In a drone's camera gimbal, this part hangs from the pan motor and carries the roll motor behind the camera.

Datum: camera centre; y to the rear, z up.

- Motors: 28 mm across, 14 mm long, hollow, each with four M2.5 threads on a 19 mm circle.
- Pan motor: upright axis at x = y = 0, lower face at z = 51. A fixed plate lies above at z = 65.
- Roll motor: axis along y at x = z = 0, rear face at y = 57.
- Stops: pan just past 150 degrees each way, on a fixed M3 screw that hangs to z = 61 at y = −17; roll just past 40 degrees, on a 20 mm wide bar that leaves the roll axis toward +x at y = 38.5 to 43.
- The camera and its arm sweep about 38 mm round the roll axis.
- Seven thin leads pass from motor to motor.
- Load: 0.2 kg at 2 g. 60 a year.

Two motor seats at right angles, with stops and lead ways, make a shape that is awkward to mill but prints in one piece. PA12 is light and strong enough: 4 N at 57 mm is about 1.3 MPa where the lead hole leaves 15 x 8.5 mm.

The arm runs back at z = 46.5, above the 38 mm sweep, and down behind the roll motor. Each motor sits on a 4.5 mm floor with a 10 mm hole for its leads, inside a cup with 2 mm walls.

The pan cup is 40 mm inside, which leaves a 6 mm ring round the motor for the hanging screw. A 40 degree lug in that ring meets it about 155 degrees from centre. The roll cup's rim is carried forward to y = 39.5 over half its circle, and the ends of that half stop the bar.

The leads run under the arm and leave to the rear through a 5 mm hole below the bend.

The part in build123d (millimetres):

```python
"""Pan arm. A cup round the pan motor, and an arm down to a second cup round the roll motor"""

from math import cos, radians, sin
from build123d import *

CLEAR = {2: 2.4, 2.5: 2.9, 3: 3.4, 4: 4.5}  # ISO 273 medium
PLATE = 2
FLOOR_Z = 352
BELLY_Z = FLOOR_Z - PLATE
GIMBAL_Z = 249
BRACKET_T = 6
HEAD_H = 12
DAMPER_H = 14
HEAD_Z = BELLY_Z - BRACKET_T - HEAD_H - GIMBAL_Z
HANGER_Z = HEAD_Z - 2 * PLATE - DAMPER_H
SERVO_D = 28
SERVO_H = 14
SERVO_PCD = 19
HUB_WAY_D = 10
PAN_CUP_D = 44
ROLL_Y = 57
YOKE_T = 4.5
YOKE_W = 20
PAN_LUG = (70, 110)
ROLL_LUG = (90, 270)


def ring(pcd, count=4, start=45):
    return [(pcd / 2 * cos(radians(start + 360 * k / count)), pcd / 2 * sin(radians(start + 360 * k / count))) for k in range(count)]


def level(z):
    return Plane.XY.offset(z)


def outline(corners):
    """A polygon; a third number rounds that corner."""
    with BuildSketch() as sketch:
        Polygon(*[corner[:2] for corner in corners], align=None)
        for x, y, radius in [corner for corner in corners if len(corner) == 3]:
            fillet(sketch.vertices().sort_by_distance((x, y, 0))[0], radius)
    return sketch.sketch


def discs(spots, d):
    with BuildSketch() as sketch:
        with Locations(*spots):
            Circle(d / 2)
    return sketch.sketch


def sector(inside, outside, start, end):
    """The part of a ring between two angles."""
    angles = [radians(start + (end - start) * k / 3) for k in range(4)]
    with BuildSketch() as sketch:
        Circle(outside / 2)
        Circle(inside / 2, mode=Mode.SUBTRACT)
        add(outline([(0, 0), *[(outside * cos(angle), outside * sin(angle)) for angle in angles]]), mode=Mode.INTERSECT)
    return sketch.sketch


def boss(plane, sketch, height, mode=Mode.ADD):
    extrude(plane * sketch, height, dir=plane.z_dir, mode=mode)


def pocket(plane, sketch, depth):
    boss(plane, sketch, -depth, Mode.SUBTRACT)


def drill(plane, spots, d, depth):
    pocket(plane, discs(spots, d), depth)


def lathe(profile, axis=Axis.Z, mode=Mode.ADD):
    """Revolves (diameter, place along the axis) pairs."""
    plane = Plane.XZ if axis == Axis.Z else Plane((0, 0, 0), (0, 1, 0), (0, 0, -1))
    revolve(plane * outline([(d / 2, *rest) for d, *rest in profile]), axis, mode=mode)


SERVO_SPOTS = ring(SERVO_PCD)
PAN_Z = HANGER_Z - SERVO_H

low, back, face = PAN_Z - YOKE_T, ROLL_Y + YOKE_T, Plane.XZ.offset(-ROLL_Y)
with BuildPart() as part:
    boss(Plane.YZ.offset(-YOKE_W / 2), outline([(0, low), (ROLL_Y - 4, low, 8), (ROLL_Y - 4, 0), (back, 0), (back, PAN_Z + 4, 16), (0, PAN_Z + 4)]), YOKE_W)
    lathe([(0, low), (PAN_CUP_D, low, 3), (PAN_CUP_D, HANGER_Z - 1.5), (0, HANGER_Z - 1.5)])
    drill(level(HANGER_Z), [(0, 0)], PAN_CUP_D - 4, SERVO_H)
    boss(level(PAN_Z), sector(SERVO_D + 2, PAN_CUP_D - 2, *PAN_LUG), SERVO_H - 1.5)
    boss(face.offset(-YOKE_T), discs([(0, 0)], SERVO_D + 5), YOKE_T + SERVO_H - 2)
    boss(face, discs([(0, 0)], SERVO_D + 1), SERVO_H, Mode.SUBTRACT)
    boss(face, sector(SERVO_D + 1, SERVO_D + 5, *ROLL_LUG), SERVO_H + YOKE_T - 1)
    for plane in (level(PAN_Z), face):
        drill(plane, SERVO_SPOTS, CLEAR[2.5], YOKE_T)
        drill(plane, [(0, 0)], HUB_WAY_D, YOKE_T)
    drill(face.offset(5), [(0, low - 12)], 5, 12)

result = part.part
```
